Two of the four rotors on a toy quadcopter turn clockwise, seen from above, and this propeller lifts them. Each must give 0.34 N in hover for no more than 4.5 mN m, and 0.6 N at 5,450 rpm.

It fits on an upright plastic sleeve, with z = 0 at the sleeve's top. The sleeve is 4.4 mm across there and widens downward by 0.6° a side. A flat, 5 mm long, lies 1.7 mm from the axis, and a moulding scar up to 0.5 mm high stands on the end face, 1.5 mm from the axis on the other side. The end is bored 5.2 mm deep for a 1.7 x 6 tapping screw with a 3.2 mm head. The pod's roof is at z = -19.5, and a guard leaves a 7.8 mm gap round the axis from z = -19 to -14. Guard spokes stay below z = -5 within a 70 mm radius, which is also the blade limit. It will hit furniture. Yearly need: 200,000.

Lift for little torque asks for the largest disc allowed, so the two blades span the full 140 mm. PP survives blows that would snap a stiffer plastic, and moulding gives the twisted blade in one shot.

The chord is widest at 23 mm radius, about 21 mm, where the blade is set at roughly 25°. It narrows and flattens to about 16° at the tip, because the tip moves faster through the air. The blades are about 0.9 mm thick at the widest chord and 0.8 mm at the tip.

A long column slides over the sleeve with 0.1 mm of play on the diameter, which keeps the disc from wobbling. It tapers from 7 mm to 6.5 mm at its foot and so clears the guard's gap. The flat drives the propeller; the screw, sunk in a well above a 1.4 mm web, only has to hold the 0.6 N of lift. A small recess clears the scar on the sleeve, so the propeller seats fully.

The model, in FreeCAD:

```python
"""Propeller CW. Here z = 0 is the top of the hub; the sleeve's top, which is the brief's z = 0, lies at z = -6."""

import math
import FreeCAD as App
import Part
from FreeCAD import Vector

DRAFT = 1
CORE_DRAFT = 0.6  # on the column and in its socket
CLEAR_D = 2
HEAD_ROOM_D = 3.6
HUB_TOP, COLUMN_D, COLUMN_L, PROP_R = 71, 7, 23.5, 70
BLADE = ((0, 4.6, -1.7, -4.6, -1.7, 2.2), (8, 5.4, -0.7, -8.2, -5.2, 1.4), (15, 5.7, -0.4, -11.8, -7.8, 1.1), (23, 5.8, -0.3, -13.7, -9.2, 1),
         (32, 5.7, -0.3, -12.2, -8.2, 1), (45, 5.4, -0.3, -9.1, -6.3, 0.9), (66, 4.7, -0.3, -4.2, -3, 0.8), (PROP_R, 4.5, -0.3, -3.4, -2.5, 0.8))
BLADE_EDGE, CAMBER, TIP_ROUND = 0.6, 0.05, 4
PROP_SCREW_SEAT, PROP_WEB, SOCKET_PLAY = 4.6, 1.4, 0.1
SLEEVE_TOP = HUB_TOP - PROP_SCREW_SEAT - PROP_WEB
SLEEVE_D, FLAT_L, FLAT_AT = 4.4, 5, 1.7  # diameter at its top
SLEEVE_GATE, GATE_RELIEF_D, GATE_RELIEF_H = -1.5, 1.4, 0.6
LEAD_IN = 0.3


def lean(height, angle=DRAFT):
    return height * math.tan(math.radians(angle))


def post(d, z0, z1, x=0, y=0, draft=DRAFT):
    """A round boss or core pin, d across at z1 and wider toward z0."""
    height, base, axis = abs(z1 - z0), Vector(x, y, z0), Vector(0, 0, 1 if z1 > z0 else -1)
    if draft:
        return Part.makeCone(d / 2 + lean(height, draft), d / 2, height, base, axis)
    return Part.makeCylinder(d / 2, height, base, axis)


def block(size, z0, z1, x=0, y=0, draft=DRAFT):
    """A rib, pad or core, of that size at z1 and wider toward z0."""
    wires = []
    for z, more in ((z0, lean(abs(z1 - z0), draft)), (z1, 0)):
        w, h = size[0] / 2 + more, size[1] / 2 + more
        corners = [Vector(x + i * w, y + j * h, z) for i, j in ((-1, -1), (1, -1), (1, 1), (-1, 1), (-1, -1))]
        wires.append(Part.makePolygon(corners))
    return Part.makeLoft(wires, True, True)


def between(rows, x):
    """The row at x, on curves that pass through the given rows, never overshoot them and start level."""
    if x >= rows[-1][0]:
        return rows[-1][1:]
    rates = [[(v - u) / (b[0] - a[0]) for u, v in zip(a[1:], b[1:])] for a, b in zip(rows, rows[1:])]
    level = [0] * len(rates[0])
    slopes = [level, *([2 * p * q / (p + q) if p * q > 0 else 0 for p, q in zip(a, b)] for a, b in zip(rates, rates[1:])), level]
    k = sum(row[0] <= x for row in rows) - 1
    step = rows[k + 1][0] - rows[k][0]
    t = (x - rows[k][0]) / step
    return [(1 + 2 * t) * (1 - t) ** 2 * a + t * (1 - t) ** 2 * step * p + t * t * (3 - 2 * t) * b + t * t * (t - 1) * step * q
            for a, b, p, q in zip(rows[k][1:], rows[k + 1][1:], slopes[k], slopes[k + 1])]


def steps(a, b, count):
    return [a + (b - a) * k / count for k in range(count + 1)]


def blade_lines(hand):
    """For each section from tip to tip: its two edges, the control point of its camber line, and its thickness."""
    radii = [*steps(0, PROP_R - TIP_ROUND, 22), *(PROP_R - TIP_ROUND * share for share in (0.5, 0.17, 0))]
    lines = []
    for x in [-r for r in radii[:0:-1]] + radii:
        lead_y, lead_z, trail_y, trail_z, thick = between(BLADE, abs(x))
        side = hand if x >= 0 else -hand
        lead, trail = Vector(x, side * lead_y, lead_z), Vector(x, side * trail_y, trail_z)
        kept = math.sqrt(1 - (max(abs(x) - PROP_R + TIP_ROUND, 0) / (1.1 * TIP_ROUND)) ** 2)
        middle, half = (lead + trail) * 0.5, (lead - trail) * (side * kept / 2)
        lines.append((middle + half, middle + Vector(0, 0, 4 * CAMBER * half.Length * min(abs(x) / BLADE[1][0], 1)), middle - half, thick))
    return lines


def sleeve(play, length):
    """The sleeve below its top, with the flat that drives the propeller."""
    flat = block((2 * SLEEVE_D, 2), 1, -FLAT_L + 3 * play, 0, FLAT_AT + play / 2 + 1 + lean(FLAT_L, CORE_DRAFT), CORE_DRAFT)
    return post(SLEEVE_D + play, -length, 0, draft=CORE_DRAFT).cut(flat)


def propeller_socket():
    """The hollow of the column, which fits the sleeve and clears the scar of its gate."""
    mouth, floor = SLEEVE_D + SOCKET_PLAY, SLEEVE_TOP - HUB_TOP
    relief = post(GATE_RELIEF_D, floor, floor + GATE_RELIEF_H, 0, SLEEVE_GATE)
    relief.rotate(Vector(0, SLEEVE_GATE, 0), Vector(0, 0, 1), 90)  # its seam falls within the screw's hole
    hollow = sleeve(SOCKET_PLAY, COLUMN_L).translated(Vector(0, 0, floor))
    return hollow.fuse([post(mouth, -COLUMN_L - 0.2, -COLUMN_L + 0.7, draft=30), relief])


def propeller_well():
    """The well for the screw's head, and its hole."""
    return post(HEAD_ROOM_D - 0.2, 1, -PROP_SCREW_SEAT).fuse(post(CLEAR_D, -PROP_SCREW_SEAT, SLEEVE_TOP - HUB_TOP, draft=0))


def bezier(*poles):
    curve = Part.BezierCurve()
    curve.setPoles(list(poles))
    return curve.toShape()


def propeller_body(hand):
    edge = Vector(0, 0, BLADE_EDGE / 2)
    sections = []
    for a, middle, b, thick in blade_lines(hand):
        bulge = Vector(0, 0, thick - BLADE_EDGE / 2)
        sections.append(Part.Wire([bezier(a + edge, middle + bulge, b + edge), Part.makeLine(b + edge, b - edge),
                                   bezier(b - edge, middle - bulge, a - edge), Part.makeLine(a - edge, a + edge)]))
    blades = Part.makeLoft(sections, True, False, False, 8)

    hub, level = COLUMN_D / 2, BLADE[0][2]
    outline = ((0, 0), (0, -COLUMN_L), (hub - lean(COLUMN_L + level, CORE_DRAFT), -COLUMN_L), (hub, level),
               (hub - 0.1, -LEAD_IN), (hub - 0.1 - LEAD_IN, 0), (0, 0))
    profile = Part.Face(Part.makePolygon([Vector(0, y, z) for y, z in outline]))
    column = profile.revolve(Vector(0, 0, 0), Vector(0, 0, 1), 360)
    return column.fuse(blades).removeSplitter()


hand = -1

propeller = propeller_body(hand).cut(propeller_socket()).cut(propeller_well())

result = propeller
Part.show(result)
```
